This arm joins a drive wheel and a front caster into one rocker on a laden warehouse robot; 200 are needed a year, for left and right. From the wheel's axis, 100 mm above the ground: a wheel gearbox has a 100 mm pilot and six M8 threads on a 120 mm circle; a pivot boss with a 40 mm spigot sits 200 mm ahead; and a caster's mounting plate, 15.9 mm thick, has its underside 56.9 mm up and its rear end 412 mm ahead. The caster swivels about an axis 548 mm ahead with 65 mm trail, and its wheels reach 25 mm above the wheel's axis; its own top flange, screwed under the mounting plate, ends 493 mm ahead. The rocker swings 2.28° each way, and must end its downward swing on a sill 391 mm ahead whose top is 3.6 mm below the axis. The wheel carries up to 9 kN and the caster up to 5.5 kN, and 25 mm must stay free above the ground. The robot's floor lies under the arm, its top 60 mm below the axis, with an opening for the gearbox that reaches 62 mm ahead of and behind the axis.

Everything that the arm joins lies in one upright plane, so it is a single 25.4 mm S355 plate, plasma-cut, then bored and drilled before the boss and caster plate are welded on. Being flat, it has no hand.

Round the gearbox the plate ends 72 mm from the axis, 12 mm outside the bolt circle, and 28 mm above the ground. The underside rises to 4 mm above the axis over the sill. That leaves 7.6 mm, which the swing uses up: 191 mm × tan 2.28° = 7.6 mm. Farther forward it rises to 32 mm, 7 mm over the caster's wheels.

The caster plate lies in a step. Just behind it the arm is 48.5 mm deep, its weakest place. With the caster trailing forward, 5.5 kN × 203 mm gives 1.1 kNm and about 110 MPa, under a third of the yield strength.

CAD program (CadQuery, mm):

```python
"""Swing arm. About the wheel's axis, with -x ahead and y up; the bore pilots the gearbox, and the shoe, which is the caster's mounting plate, lies in the step at the arm's front end."""

import math
import cadquery as cq

PLATE_16 = 15.88
PLATE_25 = 25.4
CLEAR = {3: 3.4, 4: 4.5, 5: 5.5, 6: 6.6, 8: 9, 10: 11, 12: 13.5}  # clearance holes
WELL_Y = 391
WELL_H = 188.6
CASTER_Y = 548
PACKER = 31.75  # height over the caster for its mounting plate and that plate's upward travel
CASTER_H = WELL_H - PACKER
AXLE_Z = 100
GEAR_D = 100
GEAR_BOLTS = 120
SWING_Y = -200
BOSS_SEAT = 40.2
SHOE_BACK = 58
SHOE_TAIL = 136
SHOE_TOP = CASTER_H + PLATE_16
THROAT_Z = 104


def circle(d, count, first=0):
    return [(d / 2 * math.cos(a), d / 2 * math.sin(a)) for a in (math.radians(first + k * 360 / count) for k in range(count))]


ring, tip, step = GEAR_BOLTS / 2 + 12, SHOE_BACK - CASTER_Y, SHOE_TAIL + 2 - CASTER_Y
throat, seat, top = (z - AXLE_Z for z in (THROAT_Z, CASTER_H, SHOE_TOP))
profile = (
    cq.Sketch()
    .circle(ring)
    .polygon([(0, ring), (step, top), (step, seat), (tip, seat), (tip, 32), (tip + 25, 32), (-WELL_Y - 9, throat), (16 - WELL_Y, throat), (SWING_Y, -42), (0, -50), (0, ring)])
    .clean()
)
arm = (
    cq.Workplane("XY")
    .placeSketch(profile)
    .extrude(PLATE_25)
    .cut(cq.Workplane("XY").pushPoints([(SWING_Y, 0)]).circle(BOSS_SEAT / 2).extrude(PLATE_25))
    .cut(cq.Workplane("XY").circle(GEAR_D / 2).extrude(PLATE_25))
    .cut(cq.Workplane("XY").pushPoints(circle(GEAR_BOLTS, 6)).circle(CLEAR[8] / 2).extrude(PLATE_25))
)

result = arm
```
